Needed: a bracket behind the aft pressure housing of an underwater vehicle, which carries both stern thrusters and a drop weight. x is from the centreline, y aft from the housing's end cap, heights from the axis, in mm.
- Cap: tapped M4 at x ±28, 29 and 42 below the axis. Anodes stand beside it from x 53 outward.
- Two struts, 8 thick and centred on the axis's height, lie on top: M5 at (±14, 28) and (±30, 48), 4 mm dowels at (±10, 52) and (±34, 22).
- The weight's magnet and its 50 mm sleeve hang below, on one M4 screw from above at (0, 80).
- A foam block is bonded to the rear end at y 113.
- Each strut with its thruster weighs 1.15 kg, centred near y 120; weight and magnet 0.6 kg; the foam 0.27 kg, centred near y 130. Snatches of four times gravity; thrust 40 N a side.
- A strut must go back to the same place after a change. Sea water.

The struts need a level seat and the cap an upright one, so one bend does it. The bracket is 5 mm 5052, laser-cut, bent with a 7 mm inner radius and hard anodised. Anodised all over, it would be insulated from the cap's anodes and left to corrode. So the seats under the heads of the four cap screws are masked before anodising, 8 mm across for heads of 7.6 mm; the screws, in bare threads, then bond it to the cap, which is tried at under 1 ohm.

Its top lies 4 mm under the axis, which puts the 8 mm struts on centre. The flange turns down to the cap's four screws. At 80 mm wide it covers all the strut holes and stays clear of the anodes, and it runs on to the foam at 113 mm, past the sleeve's rear edge at 105.

In a snatch the thrusters, the weight and the foam bend it with 10.8 + 1.9 + 1.4 = 14.1 N m. Across the flange, less two screw holes, the section modulus is 71 x 25 / 6 = 296 mm³, so the stress is 48 MPa, a quarter of yield.

Screws in clearance holes wouldn't bring a strut back to its place. Two reamed dowel holes a side do.

CAD program (CadQuery, mm):

```python
"""Strut carrier. Here y runs aft from the tail seam, where the hull's tail shell begins; the end cap's face, from which the brief measures, lies at y 198."""

import cadquery as cq

FRAME_HALF = 10  # a frame reaches this far to each side of its seam
CAP_FACE = 7
AFT_TUBE_L = 185
TAIL_CAP_Y = AFT_TUBE_L + 2 * FRAME_HALF  # from the tail seam
TAIL_FACE = TAIL_CAP_Y - CAP_FACE
STRUT_T = 8
STRUT_SCREWS, STRUT_DOWELS = [(14, 226), (30, 246)], [(10, 250), (34, 220)]
CARRIER_T, CARRIER_BEND, CARRIER_HALF, CARRIER_END, CARRIER_FOOT = 5, 7, 40, 311, -51
CARRIER_SCREWS = [(x, z) for x in (-28, 28) for z in (-29, -42)]
WEIGHT_Y = 278
CLEAR = {2: 2.4, 3: 3.4, 4: 4.5, 5: 5.5, 6: 6.6}

CARRIER_TOP = -STRUT_T / 2


def both_sides(points):
    return [(s * x, y) for s in (1, -1) for x, y in points]


# an angle bent from sheet: its flange stands against the cap, its leg carries the struts
bend_y = TAIL_FACE + CARRIER_T + CARRIER_BEND
bend_z = CARRIER_TOP - CARRIER_T - CARRIER_BEND
carrier = (
    cq.Workplane("YZ")
    .moveTo(TAIL_FACE, CARRIER_FOOT)
    .lineTo(TAIL_FACE, bend_z)
    .tangentArcPoint((bend_y, CARRIER_TOP), relative=False)
    .lineTo(CARRIER_END, CARRIER_TOP)
    .lineTo(CARRIER_END, CARRIER_TOP - CARRIER_T)
    .lineTo(bend_y, CARRIER_TOP - CARRIER_T)
    .tangentArcPoint((TAIL_FACE + CARRIER_T, bend_z), relative=False)
    .lineTo(TAIL_FACE + CARRIER_T, CARRIER_FOOT)
    .close()
    .extrude(CARRIER_HALF, both=True)
)

# on the flange's aft face, mask a spot 8 mm across, centred on each, before anodising: the screws' heads bond the carrier to the cap
carrier = (
    carrier.copyWorkplane(cq.Workplane("XZ", origin=(0, TAIL_FACE, 0)))
    .pushPoints(CARRIER_SCREWS)
    .hole(CLEAR[4])
)

# strut screws, reamed dowel holes and the magnet's hole
top = cq.Workplane("XY", origin=(0, 0, CARRIER_TOP))
carrier = carrier.copyWorkplane(top).pushPoints(both_sides(STRUT_SCREWS)).hole(CLEAR[5])
carrier = carrier.copyWorkplane(top).pushPoints(both_sides(STRUT_DOWELS)).hole(4)
carrier = carrier.copyWorkplane(top).pushPoints([(0, WEIGHT_Y)]).hole(CLEAR[4])

result = carrier
```
